We need the middle housing of a servo motor, 30,000 a year. It holds the stator, carries its heat away and joins the two end covers.

Stations count rearward from the motor's mounting face. The covers seat at 19 and 64.5 mm. Each has a 123 mm bore, which must centre on this piece, and an O-ring that this piece's end must press on, 2.5 mm beyond the seat. Four M6 screws enter from each end at (60, 33) mm and its quarter turns, up to 13 mm deep.

The stator is a steel ring 118.09 mm across, from 21 to 64 mm, and must stop at 21. Its front insulation stays within radius 57.5. It reacts 14.2 N m and may reach 90 °C. The rear cover brings 390 N sideways, at station 89. Stay inside a 130 mm square. Coolant splashes the outside.

The section is the same from end to end, so an extrusion in 6063-T6 gives the barrel, fins and screw holes in one go. It is sawn, and only its ends and bore are turned.

The barrel is 126 mm across with a 4 mm wall round the stator. Two ribs on each side use the corners of the square: one is split into three 2 mm fins, the other holds a 5 mm port, the core size of M6. The ports are tapped 16 mm deep from each seat, so no hole is drilled.

The bore is extruded at 116 and turned to 118 from the rear. What is left in front is a 1 mm step that stops the stator at 21. The 0.09 mm shrink fit fades near 90 °C, so retaining compound in the joint carries the torque there.

The spigots are turned to 122.96, a little under the covers' bores, because the shrunk-in stator swells them.

The model, in build123d:

```python
"""Frame."""

import functools
import math
from build123d import *

FRAME_FRONT = 19
FRAME_REAR = 64.5
FLANGE = 130
BARREL_R = 63
RIB_OUT = 64.7
RIB_NEAR, RIB_FAR = 26.5, 39
RIB_MIDDLE = (RIB_NEAR + RIB_FAR) / 2
RIB_FIN = 2
RIB_GAP_DEPTH = 8.5
RIB_FLUTE_DEPTH = 0.8
BOLT = (60, 33)  # the screws only pull, and the spigots take the side load
BOLT_TAP_DEPTH = 16
SPIGOT_D, SPIGOT_L = 123, 2.5
SPIGOT_PLAY = 0.04  # of the frame's spigots as turned; shrinking on the stator swells them to a transition fit, which lines the bearings up
FRAME_BORE = 116  # as extruded; what is left of it stops the stator
STACK_FRONT = 21
STATOR_D = 118


def polar(radius, angle):
    return radius * math.cos(math.radians(angle)), radius * math.sin(math.radians(angle))


def turned(point, angle):
    """A point of the XY plane, turned about the axis."""
    c, s = polar(1, angle)
    return point[0] * c - point[1] * s, point[0] * s + point[1] * c


SIDES = (0, 90, 180, 270)
BOLTS = [turned(BOLT, a) for a in SIDES]


def outline(corners, plane=Plane.XZ):
    """A face through corners (a, b) or (a, b, radius); in XZ it is the half section of a round piece."""
    area = sum(p[0] * q[1] - q[0] * p[1] for p, q in zip(corners, [*corners[1:], corners[0]]))
    with BuildSketch(plane) as sketch:
        Polygon(*[p[:2] for p in (corners if area > 0 else corners[::-1])], align=None)
        for a, b, radius in (p for p in corners if len(p) == 3):
            fillet(sketch.vertices().sort_by_distance((a, b, 0))[0], radius)
    return sketch.sketch


def room(path):
    """The half section of what lies between a bore's path and the axis."""
    return outline([(0, path[0][1]), *path, (0, path[-1][1])])


def blocks(z, reach, width, places=(0,), depth=18):
    """Blocks that stand out from the barrel, the same on each of the four sides."""
    with BuildSketch(Plane.XY.offset(z)) as sketch:
        with PolarLocations(reach, 4), Locations(*[(0, y) for y in places]):
            RectangleRounded(depth, width, 0.8, align=(Align.MAX, Align.CENTER))
    return sketch.sketch


def ribs(z):
    return blocks(z, RIB_OUT, RIB_FAR - RIB_NEAR, (-RIB_MIDDLE, RIB_MIDDLE))


FRAME_ENDS = (FRAME_FRONT - SPIGOT_L, FRAME_REAR + SPIGOT_L)
SPIGOT_R = (SPIGOT_D - SPIGOT_PLAY) / 2
STATOR_SEAT = [(STATOR_D / 2 + 0.3, FRAME_ENDS[1]), (STATOR_D / 2, FRAME_ENDS[1] - 1), (STATOR_D / 2, STACK_FRONT), (FRAME_BORE / 2, STACK_FRONT)]


def frame_spigot(end, seat):
    return [(SPIGOT_R - 0.3, end), (SPIGOT_R, end + math.copysign(0.3, seat - end)), (SPIGOT_R, seat)]


@functools.cache
def frame_profile():
    """The extruded section."""
    gap = (RIB_FAR - RIB_NEAR - 3 * RIB_FIN) / 2
    corner_ribs = ribs(0)
    with BuildSketch() as profile:
        Circle(BARREL_R)
        add(corner_ribs)
        fillet([v for v in profile.vertices() if abs(math.hypot(v.X, v.Y) - BARREL_R) < 0.01 and abs(v.Y) > 1], 1)
        with PolarLocations(RIB_OUT, 4):
            with Locations((0, -RIB_MIDDLE)), GridLocations(0, gap + RIB_FIN, 1, 2):
                SlotOverall(2 * RIB_GAP_DEPTH, gap, mode=Mode.SUBTRACT)
            with Locations((1, RIB_MIDDLE)), GridLocations(0, gap + RIB_FIN, 1, 2):
                RectangleRounded(2 * RIB_FLUTE_DEPTH + 2, gap, 0.6, mode=Mode.SUBTRACT)
        Circle(FRAME_BORE / 2, mode=Mode.SUBTRACT)
        with Locations(*BOLTS):
            Circle(5 / 2, mode=Mode.SUBTRACT)  # screw ports at the core size of M6
    return profile.sketch


front, rear = FRAME_ENDS
section = Plane.XY.offset(front) * frame_profile()
with BuildPart() as frame:
    extrude(section, rear - front)
    for end, seat in ((front, FRAME_FRONT), (rear, FRAME_REAR)):
        revolve(outline([*frame_spigot(end, seat), (FLANGE, seat), (FLANGE, end)]), Axis.Z, mode=Mode.SUBTRACT)
        with Locations(*[(x, y, seat) for x, y in BOLTS]):
            Hole(6 / 2, BOLT_TAP_DEPTH)
    revolve(room(STATOR_SEAT), Axis.Z, mode=Mode.SUBTRACT)

result = frame.part
```
